A small pump's motor, 45 g and 24.4 mm in diameter, rests in a half-round saddle of 13.6 mm radius with a 2 mm foam sleeve round it. This part closes the other half and keeps the foam squeezed, so that the motor neither lifts nor rattles at 92 Hz. Take the motor's axis as datum. Two plastic pillars stand 18 mm to each side of it, their tops 1.5 mm below the axis on the saddle's side, with pilot holes for 2.2 mm tapping screws driven from above. The foam covers the motor from its front face to 27 mm back, and the pillars stand 20 mm back. Housing walls are 22.9 mm to each side, and above the axis there is 18 mm of room. On one side a circuit board stands upright past the pillar's top, 16.2 mm from the axis; its rear edge is 3.5 mm in front of the pillars' centres. The air inside is warm. It is wanted 1,500 times a year, and comes off whenever a pump is replaced.

Foam pushes back all the time, so the strap must stay stiff in warm air. Glass-filled PA6 does that, and a simple two-part mould makes it at this volume.

The strap's inside has the saddle's 13.6 mm radius. Between it and the motor that leaves 1.4 mm for 2 mm of foam, so the sleeve is squeezed by 30 % all round. The strap is 1.5 mm thick and reaches 15.1 mm above the axis, within the room given. It is 12 mm wide at the ears and centred on the pillars, so its whole width lies on the foam.

Its edges lean by 4°, which narrows it to 9.7 mm at the crown. The mould's halves shut on each other along those edges, and the lean lets them part without rubbing.

Two ears, 2 mm thick and 5.8 wide, lie on the pillars with a 2.5 mm hole each. At that width the ear beside the board clears its edge by 0.6 mm. Two screws free the motor.

The part in CadQuery (millimetres):

```python
"""Pump clamp.

Z runs from the strap's crown toward the saddle, so that "above the axis" is toward -Z.
The motor's axis runs along X at Y = 0, Z = 27; its front face lies at X = 1.5, and the motor reaches back toward -X.
"""

import math

import cadquery as cq

PUMP_Z = 27
TAPPING_HOLE_D = 2.5
CRADLE_X = -18.5
CRADLE_HALF = 20.9
CRADLE_WALL = 1.5
SADDLE_R = 13.6
PILLAR_Z = 28.5
PILLAR_Y = 18
CLAMP_LONG, CLAMP_HALF, EAR_T, EAR_WIDE = 12, 15.7, 2, 5.8
CLAMP_DRAFT = 4  # the mould's halves shut on each other along the strap's edges

PILLARS = [(CRADLE_X, s * PILLAR_Y) for s in (1, -1)]


def clamp_section(inset):
    """The corners of a wide strap and two narrow ears, with every side moved in by inset."""
    x, ear_x = CLAMP_LONG / 2 - inset, EAR_WIDE / 2 - inset
    y, ear_y = CLAMP_HALF - inset, CRADLE_HALF + 0.5 - inset
    return [
        (x, -y), (x, y), (ear_x, y), (ear_x, ear_y),
        (-ear_x, ear_y), (-ear_x, y), (-x, y), (-x, -y),
        (-ear_x, -y), (-ear_x, -ear_y), (ear_x, -ear_y), (ear_x, -y),
    ]


def clamp_outline():
    """The clamp's drafted sides: a wide strap and two narrow ears."""
    bottom = PUMP_Z - SADDLE_R - CRADLE_WALL - 1
    height = PILLAR_Z - bottom
    return (
        cq.Workplane("XY", origin=(CRADLE_X, 0, bottom))
        .polyline(clamp_section(height * math.tan(math.radians(CLAMP_DRAFT))))
        .close()
        .workplane(offset=height)
        .polyline(clamp_section(0))
        .close()
        .loft()
    )


outer, ear = SADDLE_R + CRADLE_WALL, PILLAR_Z - EAR_T
strap = (
    cq.Workplane("YZ", origin=(CRADLE_X, 0, 0))
    .moveTo(outer, ear)
    .lineTo(CRADLE_HALF, ear)
    .lineTo(CRADLE_HALF, PILLAR_Z)
    .lineTo(SADDLE_R + 0.1, PILLAR_Z)
    .lineTo(SADDLE_R, ear)
    .threePointArc((0, PUMP_Z - SADDLE_R), (-SADDLE_R, ear))
    .lineTo(-SADDLE_R - 0.1, PILLAR_Z)
    .lineTo(-CRADLE_HALF, PILLAR_Z)
    .lineTo(-CRADLE_HALF, ear)
    .lineTo(-outer, ear)
    .threePointArc((0, PUMP_Z - outer), (outer, ear))
    .close()
    .extrude(CLAMP_LONG, both=True)
    .edges("|X")
    .filter(lambda e: abs(abs(e.Center().y) - outer) < 0.01)
    .fillet(0.6)
)
holes = (
    cq.Workplane("XY", origin=(0, 0, ear))
    .pushPoints(PILLARS)
    .circle(TAPPING_HOLE_D / 2)
    .extrude(EAR_T)
)

result = clamp_outline().intersect(strap).cut(holes)
```
